This base carries a 6.5 kg floating pool skimmer in chlorinated or salt water; with x from the centreline, y aft and z up in mm, it stands on the ground plane z = 0.123y. A tray 234.2 wide, underside at z 42, slides out forward over it; a battery pan (x ±100, y −128 to 142) seals under it at z 25.2 with 20 screws, and its lead comes up through a 13 mm sealing grommet at x 20, y 22; sealed floats stand at each side from x 122, and thrusters at x ±145 draw leaf-free water from around them. The roof's four 3.5 screws, at x ±179, y −140 and 138, z 108, pass on a 120 N lift, ten skin lugs land at z 29 to 36.5, the front guide rollers' forks need backing against knocks at x ±182.5, y −187.5, two latches turn on 4 mm pins at y −158, z 36 over 11 N springs at x ±102, y −180, and an ejector loads its pivot at y 137 with 25 N; 30,000 a year.

The base has to carry the floats, guide and seal, with dozens of fixing points. At 30,000 a year one ABS injection moulding does it: two open hulls joined by a floor, mostly about 2.8 mm thick.

- **Tray:** tunnel walls leave about 0.8 mm a side. Rails at x ±86 end at z 41.8, 0.2 under the tray, with ramps at the front.
- **Battery pan:** the floor is its lid, flat underneath where it seals, with 20 screw bosses above.
- **Roof:** 10 mm wells rise from below to 2.8 mm seats, so the screws go up from underneath.
- **Thrusters:** 40 louvre slots in the hull bottoms, 4.6 mm wide, let water in and hold leaves back. The last ones drain the hulls.
- **Latches:** the springs sit in sunk cups with 4 mm drains. The pins enter through the tunnel walls and bottom in pads.
- **Ejector:** its post is 7.4 mm at the root. Even at the tip, 25 N × 9.5 mm gives about 6 MPa.

The part in CadQuery (millimetres):

```python
"""Chassis."""

import math
import cadquery as cq

TRIM_ANGLE = 7
SIDES = (1, -1)
WALL, RIB, GAP = 2.8, 1.8, 0.2
DRAFT = 0.6
SMALL_PILOT = 2.3
SMALL_BOSS = 6
LARGE_CLEAR = 4
RIM_Z = 28
STERN_Y = 211
HULL_ROWS = [(RIM_Z, 118, 200.6, -200.5, 22), (21, 118.1, 200.3, -200.2, 22), (12, 118.25, 192.5, -197, 20), (-24, 118.8, 162, -145, 14)]
FLOOR_FRONT = -198
TUNNEL_X, TUNNEL_TOP, TUNNEL_FRONT = 117.9, 131, -188
RAIL_X, RAIL_END, LEAD_IN = 86, 96, (18, 5)  # the length and rise of the ramps that lead the drawer in
FLOOR_RIBS, LEAD_CLIPS = (-20, 45, 90), (55, 93)  # the ribs hang in the battery pan, and leave the way under the drawer free
INTAKE_X, INTAKE_Y, INTAKE_BANK, INTAKE_SPINE, INTAKE_PITCH, INTAKE_SLOTS = 145.6, 104, 23, 2.2, 8, 10  # two banks of louvres in each hull's bottom, under the motor pod
INTAKE_HALF, LOUVRE_HEIGHT, LOUVRE_LENGTH, LOUVRE_FOOT, LOUVRE_LAND = 26.1, 6.5, 5.8, 1.5, 0.6  # their frame, and a blade's section
STERN_PROPS_LOW = (100, 179)
WELLS, WELL_TOP, WELL_BORE = [(s * x, y) for s in SIDES for x, y in ((179, -140), (179, 138))], 108, 10
FASCIA_FEET = [(s * 133.5, -179, 30) for s in SIDES]
COVER_FEET = [(176, y, 29) for y in (-105, -17, 112)]
STERN_FEET = [(s * 108, 199, 36.5) for s in SIDES]
FEET = FASCIA_FEET + [(s * x, y, z) for s in SIDES for x, y, z in COVER_FEET] + STERN_FEET
DRAWER_Z = (42, 129.5)
WAIST_Y = 30
TAB_X = 102
TAB_PIN_HOLE = 4.2
TAB_PIN_X = 81.5
TAB_PIVOT = (-158, 36)
SPRING_Y = -180
SPRING_SEAT = 16
SPRING_D = 8
EJECTOR_Y, EJECTOR_ARM, EJECTOR_HALF, EJECTOR_T, EJECTOR_SWING, EJECTOR_POST, EJECTOR_POST_TOP = 137, 45, 6.5, 4.4, 9.5, 7.4, 37.5
KICK_D = 10
KICK_FITTED = 23
KICK_Z = 33.3
ROLLER_X = 194.5
FORK_BACK = -12
FORK_PROPS = [(-187.5, 36.4), (196.5, 95.7)]  # y and z of the ribs that take a knock on a front and a rear roller; only the front one stands on this part
LEAD_D = 3.5
PAN_HALF = 100
PAN_Y = (-128, 142)
PAN_TOP = RIM_Z - WALL
PAN_SCREWS = [(s * (PAN_HALF + 9.5), y) for s in SIDES for y in range(-118, 133, 50)] + [(x, y) for x in (-72, -24, 24, 72) for y in (PAN_Y[0] - 9.5, PAN_Y[1] + 9.5)]
PAN_LEAD = (20, 22)
PAN_LEAD_SEAT = 25
GROMMET_LENGTH = 5
PACK_GROMMET, PACK_SEAT = 13, 11.6  # the seat passes the pack lead's plug
FLOAT_Y = (-126, 100, 159)


def tan(degrees):
    return math.tan(math.radians(degrees))


def keel(y):
    """z of the keels' plane."""
    return y * tan(TRIM_ANGLE)


def together(parts):
    """The solids of several parts on one stack."""
    return cq.Workplane().newObject([solid for part in parts for solid in part.solids().vals()])


def rib(x0, x1, y0, y1, root, tip, draft=DRAFT):
    """The rectangle at its tip, growing by the draft toward its root."""
    width, height, grow = abs(x1 - x0), abs(y1 - y0), 2 * abs(tip - root) * tan(draft)
    return (
        cq.Workplane(origin=((x0 + x1) / 2, (y0 + y1) / 2, root))
        .rect(width + grow, height + grow)
        .workplane(offset=tip - root)
        .rect(width, height)
        .loft(ruled=True)
    )


def block(x0, x1, y0, y1, z0, z1):
    return cq.Workplane(origin=(x0, y0, z0)).box(x1 - x0, y1 - y0, z1 - z0, centered=False)


def rod(d, root, tip, draft=0.0):
    """A round of diameter d at its tip, growing by the draft toward its root."""
    root = cq.Vector(root)
    way = cq.Vector(tip) - root
    if draft:
        solid = cq.Solid.makeCone(d / 2 + way.Length * tan(draft), d / 2, way.Length, root, way)
    else:
        solid = cq.Solid.makeCylinder(d / 2, way.Length, root, way)
    return cq.Workplane(obj=solid)


def pilot(d, mouth, floor):
    """A screw's or shaft's hole, d at its mouth, with a lead-in and draft."""
    mouth, floor = cq.Vector(mouth), cq.Vector(floor)
    way = floor - mouth
    ahead = way.normalized()
    lead_in = rod(d - 0.1, mouth - ahead * 0.1, mouth + ahead * 0.4, 40)
    return rod(d - 2 * way.Length * tan(DRAFT), mouth, floor, DRAFT).union(lead_in)


def above_keel(lift=0.0):
    return block(-300, 300, -300, 300, lift, 300).rotate((0, 0, 0), (1, 0, 0), TRIM_ANGLE)


def hull(depth=0.0):
    """The right hull under the rim, or the room so deep inside it."""
    rows = []
    stern, stern_r = STERN_Y - depth, 12 - depth
    bow_r = 3
    mid = bow_r * (1 - math.sqrt(0.5))
    for z, x0, x1, y, r in HULL_ROWS:
        x0, x1 = x0 + depth, x1 - depth * (1 if z > 20 else 1.3)
        y, r = y + 1.55 * depth, r - depth
        top = 1 if depth > 0 and z == RIM_Z else 0
        rows.append(
            cq.Workplane(origin=(0, 0, z + top))
            .moveTo(x0, y + bow_r)
            .threePointArc((x0 + mid, y + mid), (x0 + bow_r, y))
            .lineTo(x1 - r, y)
            .tangentArcPoint((x1, y + r), relative=False)
            .lineTo(x1, stern - stern_r)
            .tangentArcPoint((x1 - stern_r, stern), relative=False)
            .lineTo(x0 + 1, stern)
            .tangentArcPoint((x0, stern - 1), relative=False)
            .close()
            .val()
        )
    return cq.Workplane(obj=cq.Solid.makeLoft(rows, True)).intersect(above_keel(depth))


def well(x, y, wall=0.0):
    """The bore of a screw well, or its outside."""
    return rod(WELL_BORE + 2 * wall, (x, y, -25), (x, y, WELL_TOP - WALL * (1 - wall / 2.2)), DRAFT)


def foot_bore(x, y, z):
    """Cores a tall boss out from below."""
    return rod(3.4, (x, y, -20), (x, y, z - 10), DRAFT)


def spring_cup(s, wall=0.0):
    return rod(SPRING_D + 0.8 + 2 * wall, (s * TAB_X, SPRING_Y, RIM_Z), (s * TAB_X, SPRING_Y, SPRING_SEAT - wall), 2)


def lead_boss(wall=0.0):
    """The sunk seat of the battery lead's grommet, or its outside."""
    x, y = PAN_LEAD
    cup = rod(PACK_GROMMET + 3.4 + 2 * wall, (x, y, RIM_Z), (x, y, PAN_LEAD_SEAT - wall), 1)
    return cup.union(rod(PACK_SEAT + 2 * wall, (x, y, PAN_LEAD_SEAT), (x, y, PAN_LEAD_SEAT - GROMMET_LENGTH), DRAFT))


def fork_prop(s, k, root):
    """A rib that ends just inboard of a roller fork's free arm."""
    (y, z), x = FORK_PROPS[k], ROLLER_X + FORK_BACK - 0.3
    return rib(s * (x - 14), s * x, y - RIB / 2, y + RIB / 2, root, z)


def stern_prop(x, root, tip):
    return rib(x - RIB / 2, x + RIB / 2, STERN_Y - WALL - 9, STERN_Y - WALL - 0.3, root, tip)


def tab_pin_hole(s):
    return rod(TAB_PIN_HOLE, (s * TAB_PIN_X, *TAB_PIVOT), (s * (TUNNEL_X + 4), *TAB_PIVOT))


def pad_bore(s):
    """Cores the pad of a tab's pin out from below."""
    x, (y, z) = s * (TAB_PIN_X + 2), TAB_PIVOT
    return rod(3.8, (x, y, PAN_TOP - 1), (x, y, z - 4.2), 1)


def ramped_rib(x, width, front, rear, root, tip):
    """A rib along the drawer's way, with a ramp at its front end."""
    length, rise = LEAD_IN
    ramp = (
        cq.Workplane("YZ", origin=(x - width, 0, 0))
        .polyline([(front - 1, tip - rise), (front + length, tip), (front + length, tip + 1), (front - 1, tip + 1)])
        .close()
        .extrude(2 * width)
    )
    return rib(x - width / 2, x + width / 2, front, rear, root, tip).cut(ramp)


def ejector_seats():
    """The ejector's post, the stud that stops it, and the pocket for its spring."""
    x, y, r = -EJECTOR_ARM, EJECTOR_Y - KICK_FITTED, KICK_D / 2 + 0.3
    post = rod(EJECTOR_POST - 0.2, (0, EJECTOR_Y, RIM_Z - 1), (0, EJECTOR_Y, EJECTOR_POST_TOP), DRAFT)
    stud = (
        rod(4, (32, -EJECTOR_HALF - 2.05, RIM_Z - 1), (32, -EJECTOR_HALF - 2.05, RIM_Z + EJECTOR_T), DRAFT)
        .rotate((0, 0, 0), (0, 0, 1), -EJECTOR_SWING)
        .translate((0, EJECTOR_Y, 0))
    )
    room = rib(x - r, x + r, y - 0.1, y + 20, RIM_Z - 1, KICK_Z + 4.8, -DRAFT)
    pocket = rib(x - r - 2, x + r + 2, y - 2, y + 7, RIM_Z - 1, KICK_Z + 4.8).cut(room)
    return [post, stud, pocket]


def louvre_slot():
    """The way behind a blade whose foot stands at y = 0. Its ends have draft both ways from the slant on which the mould shuts."""
    crest, toe, top = (LOUVRE_LENGTH, LOUVRE_HEIGHT - LOUVRE_LAND), (INTAKE_PITCH, LOUVRE_LAND), INTAKE_PITCH + LOUVRE_LENGTH - LOUVRE_FOOT
    slant = (crest[1] - toe[1]) / (crest[0] - toe[0])
    below = [crest, (LOUVRE_FOOT, 0), (LOUVRE_FOOT, -1), (INTAKE_PITCH, -1), toe]
    above = [crest, toe, (top, LOUVRE_HEIGHT), (top, LOUVRE_HEIGHT + 1), (LOUVRE_LENGTH, LOUVRE_HEIGHT + 1)]

    def end(points, s):
        spots = []
        for y, height in points:
            x = INTAKE_BANK / 2 + abs(height - toe[1] - slant * (y - toe[0])) * tan(DRAFT)
            spots.append(cq.Vector(s * x, y, keel(y) + height))
        return cq.Wire.makePolygon(spots, close=True)

    lower, upper = (cq.Workplane(obj=cq.Solid.makeLoft([end(points, s) for s in SIDES], True)) for points in (below, above))
    return lower.union(upper)


def intake_frame():
    """The raised bed that the louvres stand in. It ends level with the hull's bottom at the last slot, which drains the hull."""
    length = INTAKE_SLOTS * INTAKE_PITCH
    flank = [(LOUVRE_LAND, LOUVRE_LAND), (length, LOUVRE_LAND), (length - INTAKE_PITCH + LOUVRE_LENGTH + LOUVRE_LAND, LOUVRE_HEIGHT), (LOUVRE_LENGTH - LOUVRE_FOOT, LOUVRE_HEIGHT)]
    return (
        cq.Workplane("YZ")
        .polyline([(y, keel(y) + height) for y, height in flank])
        .close()
        .extrude(2 * INTAKE_HALF, both=True)
        .intersect(rib(-INTAKE_HALF, INTAKE_HALF, 0, length, 0, keel(length) + LOUVRE_HEIGHT))
    )


def make_chassis():
    """Two hulls and the floor between them, with the drawer's tunnel and rails."""
    rail_top, floor_half = DRAWER_Z[0] - GAP, HULL_ROWS[0][1] + 1
    hulls = hull().mirror("YZ", union=True)
    envelope = hulls.union(block(-199, 199, -195, 205, RIM_Z, 200))
    room = hull(WALL)
    floor = block(-floor_half, floor_half, FLOOR_FRONT, STERN_Y, RIM_Z - WALL, RIM_Z).intersect(above_keel())
    chassis = hulls.cut(together([room, room.mirror("YZ")])).union(floor)

    # louvres: they feed the propellers as the filter fills, and going astern throw their wash forward
    frame, slot = intake_frame(), louvre_slot()
    chassis = chassis.union(together([frame.translate((s * INTAKE_X, INTAKE_Y, keel(INTAKE_Y))) for s in SIDES]))
    slots = []
    for s in SIDES:
        for bank in SIDES:
            x = s * INTAKE_X + bank * (INTAKE_BANK + INTAKE_SPINE) / 2
            for k in range(INTAKE_SLOTS):
                y = INTAKE_Y + k * INTAKE_PITCH
                slots.append(slot.translate((x, y, keel(y))))
    chassis = chassis.cut(together(slots))

    for s in SIDES:
        tunnel = rib(s * TUNNEL_X, s * (TUNNEL_X + 1.8), TUNNEL_FRONT, WAIST_Y, RIM_Z - 1, TUNNEL_TOP)
        rail = ramped_rib(s * RAIL_X, 2.2, TUNNEL_FRONT, RAIL_END, RIM_Z - 1, rail_top)
        pad = rib(s * (TAB_PIN_X - 1.8), s * RAIL_X, TAB_PIVOT[0] - 4, TAB_PIVOT[0] + 4, RIM_Z - 1, rail_top - 1.5)  # the tab's pin bottoms in this pad
        props = [fork_prop(s, 0, -10).intersect(envelope), *(stern_prop(s * x, RIM_Z - 3, 34).intersect(above_keel(1)) for x in STERN_PROPS_LOW)]
        clip_x = PAN_LEAD[0] + s * (LEAD_D / 2 + 0.95)
        clips = [rib(clip_x - 1, clip_x + 1, y - 3, y + 3, RIM_Z - 1, 39.8) for y in LEAD_CLIPS]  # pinch the battery lead under the drawer
        chassis = chassis.union(together([tunnel, rail, pad, *props, *clips]))

    chassis = chassis.union(together([rib(4 - PAN_HALF, PAN_HALF - 4, y - RIB / 2, y + RIB / 2, PAN_TOP + 1, PAN_TOP - 4.5) for y in FLOOR_RIBS]))
    front_rib = rib(-RAIL_X, RAIL_X, PAN_Y[0] - 1 - RIB / 2, PAN_Y[0] - 1 + RIB / 2, RIM_Z - 1, 33)
    chassis = chassis.union(together([front_rib, *ejector_seats()]))
    # locate the floats
    chassis = chassis.union(together([rib(s * 120, s * 135, y, y + 2, -20, 26).intersect(envelope) for s in SIDES for y in (FLOAT_Y[0] - 2.8, FLOAT_Y[1] + 0.6)]))

    chassis = chassis.union(together([*(rod(SMALL_BOSS, (x, y, RIM_Z - 1), (x, y, 35), 1) for x, y in PAN_SCREWS), lead_boss(2.1)]))
    chassis = chassis.cut(together([*(pilot(SMALL_PILOT, (x, y, PAN_TOP), (x, y, 33)) for x, y in PAN_SCREWS), lead_boss()]))
    chassis = chassis.cut(pilot(SMALL_PILOT, (0, EJECTOR_Y, EJECTOR_POST_TOP), (0, EJECTOR_Y, RIM_Z - 0.6)))

    chassis = chassis.union(together([well(x, y, 2.2).intersect(envelope) for x, y in WELLS]))
    feet = []
    for x, y, z in FEET:
        in_hull = abs(x) > floor_half
        foot = rod(SMALL_BOSS, (x, y, -10 if in_hull else RIM_Z - 1), (x, y, z), DRAFT)
        feet.append(foot.intersect(envelope if in_hull else above_keel()))
    chassis = chassis.union(together(feet))
    chassis = chassis.union(together([spring_cup(s, 2) for s in SIDES]))

    chassis = chassis.cut(together([*(well(x, y) for x, y in WELLS), *(spring_cup(s) for s in SIDES), *(hole(s) for s in SIDES for hole in (tab_pin_hole, pad_bore))]))
    chassis = chassis.cut(together([rod(4, (s * TAB_X, SPRING_Y, SPRING_SEAT - 3), (s * TAB_X, SPRING_Y, SPRING_SEAT)) for s in SIDES]))  # the springs' cups drain
    chassis = chassis.cut(together([rod(LARGE_CLEAR, (x, y, WELL_TOP - 4), (x, y, WELL_TOP)) for x, y in WELLS]))
    chassis = chassis.cut(together([pilot(SMALL_PILOT, (x, y, z), (x, y, z - (12 if 50 < y < 150 else 8.4))) for x, y, z in FEET]))
    return chassis.cut(together([foot_bore(x, y, z) for x, y, z in FEET if y < 50]))


result = make_chassis()
```
